Cables rise through the middle of a robot's first joint, where a gear turns at up to 960 rpm in grease. A standing lining must keep the two apart. Measure upward from the underside of the reducer's fixed carrier. The carrier has a 54 mm seat, 10 deep, and four M4 threads on a 64 circle; above the seat its bore is 52. The gears round the lining have 53 mm bores. A lip seal for a 50 mm shaft, fixed in the turret, runs on the lining between 146 and 154 and turns 160 degrees each way. Inside pass a 19 mm hose, a 19 mm loom, two 9 mm leads, two 5 mm leads and a 3 mm earth lead. Grease must not escape at either end. Make 400 a year.

The seal fixes the outside at 50 mm, which runs 1 mm clear of the carrier's bore and 1.5 mm clear of the gears. A 3 mm wall leaves a 44 mm bore. The cables fill 740 of its 1,520 mm², about half, so they can still twist as the joint turns.

I turn it from thick C45 tube and bore it from both ends, since it is 160 mm long. Steel gives the seal's lip a harder track than aluminium would.

The foot is a 76 mm flange, 3 mm thick, with four 4.5 mm holes on the 64 mm circle. Above it a pilot of 53.95 mm, 9 mm long, centres the tube in its seat, so that the far end runs true in the seal. A groove 3 mm wide in the pilot takes an O-ring that closes the fixed end. The tube ends 157 mm above the carrier's face, 3 mm past the seal. A 0.5 mm chamfer would leave its end 49 mm across, 2.5 mm more than the usual 46.5 mm for this shaft, so the lip could catch on the edge, fold or tear, and let grease out. So the last 3 mm of the outside taper at 30 degrees from 50 to 46.5 mm, which, with the 0.5 mm chamfer in the bore, leaves an end face 0.75 mm wide. A 1 mm radius rounds the edge where the taper begins. It starts 0.3 mm below the seal's top, above where the lip runs.

CAD program (FreeCAD, mm):

```python
"""J1 guard tube."""

import math
import FreeCAD as App
import Part
from FreeCAD import Vector


def polar(r, angle, centre=(0, 0)):
    return (centre[0] + r * math.cos(math.radians(angle)), centre[1] + r * math.sin(math.radians(angle)))


def ring(d, count, first=0, centre=(0, 0)):
    """Even places on a bolt circle."""
    return [polar(d / 2, first + 360 * k / count, centre) for k in range(count)]


LEAD_IN = 0.5
CLEAR = {3: 3.4, 4: 4.5, 5: 5.5, 6: 6.6, 8: 9, 10: 11, 12: 13.5, 16: 18}
SLIP = 0.05
GLAND_DEPTH = 1.5
GLAND_W = 3
TUBE_PILOT = 4
TUBE_PILOT_L = 9
LIP_END_D, LIP_TAPER_L, LIP_EDGE_R = 46.5, 3, 1  # the tube's end leads the seal's lip on, at 30 degrees and over a rounded edge
BASE_FLOOR = 150
J1_TUBE_SCREWS = ring(64, 4, 45)
J1_TUBE = (44, 50)


def turned(profile):
    """A profile of (radius, z), revolved about z."""
    points = [Vector(r, 0, z) for r, z in profile]
    face = Part.Face(Part.makePolygon(points + points[:1]))
    return face.revolve(Vector(0, 0, 0), Vector(0, 0, 1), 360)


def broken(profile, size=LEAD_IN):
    """An anticlockwise profile with a chamfer on each square outside corner."""
    out = []
    for before, p, after in zip(profile[-1:] + profile[:-1], profile, profile[1:] + profile[:1]):
        corner = Vector(p[0], p[1], 0)
        a = Vector(before[0], before[1], 0) - corner
        b = Vector(after[0], after[1], 0) - corner
        long_enough = min(a.Length, b.Length) > 2.4 * size
        a.normalize()
        b.normalize()
        if long_enough and b.cross(a).z > 0.99:
            out += [(p[0] + side.x * size, p[1] + side.y * size) for side in (a, b)]
        else:
            out.append(p)
    return out


def sleeve(inner, outer, low, high):
    return [(inner / 2, low), (outer / 2, low), (outer / 2, high), (inner / 2, high)]


def guard_tube(tube, flange_d, length, pilot=0):
    r = tube[1] / 2
    foot = [(r + (pilot - SLIP) / 2, 0), (r + (pilot - SLIP) / 2, TUBE_PILOT_L), (r, TUBE_PILOT_L)] if pilot else [(r, 0)]
    return broken([(tube[0] / 2, -3), (flange_d / 2, -3), (flange_d / 2, 0), *foot, (r, length - LIP_TAPER_L), (LIP_END_D / 2, length), (tube[0] / 2, length)])


def tube_seal(tube):
    """Bore of the O-ring on a guard tube's pilot."""
    return round(tube[1] + TUBE_PILOT - 2 * GLAND_DEPTH)


def tube_gland(tube):
    return sleeve(tube_seal(tube), tube[1] + TUBE_PILOT + 1, (TUBE_PILOT_L - GLAND_W) / 2, (TUBE_PILOT_L + GLAND_W) / 2)


J1_TUBE_FOOT = BASE_FLOOR - 4
profile = guard_tube(J1_TUBE, 76, 303 - J1_TUBE_FOOT, TUBE_PILOT)
gland = tube_gland(J1_TUBE)

body = turned(profile)
taper_z = 303 - J1_TUBE_FOOT - LIP_TAPER_L
taper_edge = [e for e in body.Edges if isinstance(e.Curve, Part.Circle) and abs(e.CenterOfMass.z - taper_z) < 0.01]
body = body.makeFillet(LIP_EDGE_R, taper_edge)

# screw holes
holes = [Part.makeCylinder(CLEAR[4] / 2, 5, Vector(x, y, -4)) for x, y in J1_TUBE_SCREWS]

result = body.cut([turned(gland)] + holes)
Part.show(result)
```
